A bomb disposal robot carries two 21 kg batteries, each 278 mm long across the hull, and each needs a locating block at either end so that it can't slide sideways on slopes or in knocks of about 1 g. The hull's inner walls are 398 mm apart; the battery stands centred between them, 4 mm above the flat aluminium floor, and its lower edges have a 6 mm bevel. It is pulled out along the robot, past the blocks, and pushed back the same way, without tools on the blocks; 100 are needed a year, and battery acid or damp may reach them.

The gap between battery and wall is (398 - 278) / 2 = 60 mm, so the block is 60 mm wide and fills it. I cut it from EPDM sheet, which stands damp and dilute acid and gives a little in a knock. At this volume a cut block needs no mould.

The battery's flat wall begins 4 + 6 = 10 mm above the floor. A 25 mm block therefore bears on it over 15 mm. The block is 60 mm long, of which 48 mm is flat between the corners. At 1 g the pressure is 206 N / (48 x 15 mm) = 0.29 MPa, which rubber carries easily.

The upright corners have a 6 mm radius, so a battery pushed back in is led between the blocks and doesn't catch on an edge. There are no holes: the flat underside is glued to the floor, and nothing stands up in the battery's way.

The part in CadQuery (millimetres):

```python
"""Battery pad."""

import cadquery as cq

BATTERY_PAD = (60, 60, 25)

result = (
    cq.Workplane("XY")
    .box(*BATTERY_PAD, centered=(True, True, False))
    .edges("|Z")
    .fillet(6)
)
```
